- Holds an imaging sonar in the water below a survey boat's deck, 30 boats a year.
- Datum: the upper face of the sonar's mounting plate, z = 0. A fixing flange sits on the top at z = 330. Both are welded on, square to the pole, and each has an 18 mm hole on the pole's axis.
- Screws in the mounting plate leave a free square of 35 mm round the axis.
- The sonar weighs 0.52 kg and must keep its heading.
- Drag at 4 knots: about 25 N, near the bottom.
- The sonar's 6 mm cable leaves at the back and has to be led up the pole.
- The lower part stands in salt or fresh water.

Strength hardly counts here: 25 N on about 0.35 m is 9 N m, which puts under 5 MPa into a 30 x 30 x 2 tube. The cable and the heading choose the section. A square tube offers a flat back for the cable to be tied against, and its flats let the welder set the sonar straight by eye and square.

Thirty millimetres fits the free square of 35 and leaves 2.5 a side for the weld. The tube is 6063-T6, a stock extrusion that welds readily and takes a coating against salt.

All the work is two square saw cuts, 330 apart. I drill nothing: the cable stays outside, where it can be changed without touching the pole, and the holes in the plate and the flange vent the tube while it is welded.

The model, in FreeCAD:

```python
"""Sonar pole."""

import FreeCAD as App
import Part
from FreeCAD import Vector

TUBE, TUBE_WALL, TUBE_R = 30, 2, 3
DECK_Z = 572
PLATE_T = 5
DECK_T = 4
POLE_FOOT_Z = 225
POLE_FLANGE = (40, 92, 8)
POLE_TOP_Z = DECK_Z - DECK_T - PLATE_T - POLE_FLANGE[2]


def rounded_bar(size, radius, length):
    bar = Part.makeBox(size, size, length, Vector(-size / 2, -size / 2, 0))
    upright = [e for e in bar.Edges if e.BoundBox.ZLength > length / 2]
    return bar.makeFillet(radius, upright)


size = TUBE
length = POLE_TOP_Z - POLE_FOOT_Z

outer = rounded_bar(size, TUBE_R, length)
inner = rounded_bar(size - 2 * TUBE_WALL, TUBE_R - TUBE_WALL, length)
tube = outer.cut(inner)

result = tube
Part.show(result)
```
